- Sits at each end of a servo rotor and gives metal to remove when the rotor is balanced. It also backs the magnets endwise.
- Shaft seat: 26.05 h6, with 5 mm free between the core's front end and a shaft collar.
- The core is 49 across; the magnets round it reach 64.6, and the finished rotor is 65 across inside a 66 mm stator bore.
- It must not carry flux between the magnets' ends.
- 2,000 rpm, reversing; the rotor can approach 145 °C before the motor trips.
- 6,000 a year.

Steel would short-circuit the magnets at their ends, so the plate is 6061-T6 aluminium, which also drills easily for balancing. A plain ring is quickest turned from bar.

It is 62 across. That covers most of the magnets' end faces and stays inside the rotor's outline. Its 5 mm thickness fills the seat up to the collar.

Aluminium grows more than the steel shaft, so the fit has to allow for heat. The bore is 25.97, an interference of 0.08. With an H7 bore at its largest and the shaft at its smallest, 0.046 remains, and that is used up only at about 170 °C, above the trip. Heated to 200 °C, the bore opens by about 0.11 and the plate slides on without force. Half-millimetre chamfers lead it on and break the edges.

The part in CadQuery (millimetres):

```python
"""Balance plate."""

import cadquery as cq

LEAD_IN = 0.5
ROTOR_FIT = 0.05
BALANCE_FIT = 0.08
CORE_BORE = 26
BALANCE_D, BALANCE_T, BALANCE_BORE = 62, 5, CORE_BORE + ROTOR_FIT - BALANCE_FIT

result = (
    cq.Workplane("XY")
    .circle(BALANCE_D / 2)
    .circle(BALANCE_BORE / 2)
    .extrude(BALANCE_T)
    .edges("%CIRCLE")
    .chamfer(LEAD_IN)
)
```
